Hoses reach a travelling trolley through a drag chain, and an upright post on the trolley's roof has to pull that chain along in both directions. The post stands on a 110 x 180 mm foot plate and carries a flat arm whose underside is 319.3 mm above the foot's top; the chain hangs on this arm 325 mm to the side of the post and 343 mm above the foot. Allow 1 kN of pull along the travel, in salt air, for 12 machines a year.

The chain pulls off to one side, so the post is twisted as well as bent: 1 kN x 325 mm is 325 N·m of torsion, and 1 kN x 343 mm is 343 N·m of bending at the foot. A closed tube takes both. I use square tube, 76.2 mm wide with a 4.76 mm wall, in S355. It bends at about 12 MPa and shears at about 7 MPa, so it stays stiff and also survives being used as a handhold.

It fits on the foot plate with at least 16 mm all round for the weld. The tube is sawn square to 319.3 mm. One 6 mm hole half way up lets hot air out while both ends are welded shut. Left open, it would let salt water into the unpainted inside, and the nearly 160 mm of tube below it could not drain. So once the post has cooled, the welder drives a tapered steel plug into the 6 mm hole and welds it over before painting. The welds at foot and arm run all round, so the tube is then sealed and its inside needs no coating. There is nothing else to machine, and it is painted after welding.

The model, in CadQuery:

```python
"""Tow post. It stands along z, with z = 0 half way up; the foot's top is at the tube's lower end."""

import cadquery as cq

T5 = 4.76
T13 = 12.7
T19 = 19.05
T32 = 31.75
WAY_T10 = 9.1
VENT = 6  # plugged and welded over once the post has cooled
WEB_H = 508
BEAM_TOP = WEB_H / 2 + T19
TRACK_T = WAY_T10
TRACK_TOP = BEAM_TOP + TRACK_T
ROLLER_D = 150
ROLLER_PLAY = 0.1
LUG_H = 94
LOAD_Z = TRACK_TOP + ROLLER_D / 2 + ROLLER_PLAY
ROOF_Z = LOAD_Z + LUG_H
ROOF_TOP = ROOF_Z + T32
TOW_TOP = 815
TIE = 76.2

width = TIE
height = TIE
wall = T5
length = TOW_TOP - ROOF_TOP - T13
vents = (0,)

bore = (
    cq.Workplane("XY")
    .box(width - 2 * wall, height - 2 * wall, length)
    .edges("|Z")
    .fillet(wall)
)
vent_holes = (
    cq.Workplane("YZ", origin=(-width / 2, 0, 0))
    .pushPoints([(0, z) for z in vents])
    .circle(VENT / 2)
    .extrude(wall)
)

result = (
    cq.Workplane("XY")
    .box(width, height, length)
    .edges("|Z")
    .fillet(2 * wall)
    .cut(bore)
    .cut(vent_holes)
)
```
